- Joins a ring magnet to a servo motor's shaft and closes the magnetic circuit inside it.
- Datum: the shaft's shoulder, a collar of 23 mm diameter that continues forward. Behind it the seat is 20.045 mm h5, 20 mm long.
- Magnet: 47 mm bore, 54 mm outside, 37 mm long, ten poles, from 9 mm ahead of the datum to 28 mm behind. It is bonded with silicone and needs a stop.
- Room along the axis: 11 mm ahead to 34 mm behind.
- Torque 8 N m peak, both ways; 5,000 rpm.
- The rotor is balanced in two planes by adding compound, which must not fly off.
- This part's inertia: 1.0 to 1.5 kg cm².
- Runs up to about 100 °C. Yearly need: 12,000.

The flux of half a pole passes through the wall behind the magnet. Half a pole is π × 47/20 = 7.4 mm wide, so I make the wall 7.4 mm. Solid free-cutting steel carries the flux and turns quickly, and magnet seat and bore are cut in one chucking so that they run true.

The seat is 46.8 mm, which leaves 0.1 mm all round for silicone. A lip of 49 mm, 1 mm long, stops the magnet at the rear.

The middle web is 20 mm long with a 20 mm bore, pressed on the shaft. At the loosest tolerances 0.023 mm of interference is left; that gives about 97 MPa, and with friction of 0.1 it holds over 100 N m.

Each end has a recess of 32 mm, 9 mm deep. The front one lets the collar reach the web. Both hold balancing compound on their inner wall, where rotation presses it outward. Inertia comes to about 1.2 kg cm².

The part in build123d (millimetres):

```python
"""Rotor core. z = 0 in the middle of its length, +z forward; the shaft's shoulder meets the web at z = 10."""

from build123d import *

CAST_R = 1
LEAD_IN = 0.5
CORE_SEAT_D = 20
MAGNET_BORE = 47
MAGNET_L = 37
CORE_D, LIP_D, LIP_L, CORE_RECESS_D, CORE_RECESS_L = MAGNET_BORE - 0.2, 49, 1, 32, 9  # the lip stops the magnet


def half_section(points, rounded=()):
    """The half section through (diameter, z) points; the corners whose numbers are listed get the casting radius."""
    with BuildSketch(Plane.XZ) as section:
        with BuildLine():
            Polyline(*[(d / 2, z) for d, z in points], close=True)
        make_face()
        if rounded:
            fillet([section.vertices().sort_by_distance((points[k][0] / 2, points[k][1], 0))[0] for k in rounded], CAST_R)
    return section.sketch


CORE_L = MAGNET_L + LIP_L
CORE_WEB_L = CORE_L - 2 * CORE_RECESS_L
CORE_RECESS_CUT = [(CORE_RECESS_D + 2 * LEAD_IN, CORE_L / 2), (CORE_RECESS_D, CORE_L / 2 - LEAD_IN), (CORE_RECESS_D, CORE_WEB_L / 2),
                   (CORE_SEAT_D + 2 * LEAD_IN, CORE_WEB_L / 2), (CORE_SEAT_D, CORE_WEB_L / 2 - LEAD_IN)]
CORE_RIM_CUT = [(CORE_D - 2 * LEAD_IN, CORE_L / 2), (CORE_D, CORE_L / 2 - LEAD_IN), (CORE_D, LIP_L - CORE_L / 2), (LIP_D, LIP_L - CORE_L / 2), (LIP_D, -CORE_L / 2)]

with BuildPart() as core:
    revolve(half_section([*CORE_RECESS_CUT[::-1], *CORE_RIM_CUT, *[(d, -z) for d, z in CORE_RECESS_CUT]]), Axis.Z)

result = core.part
```
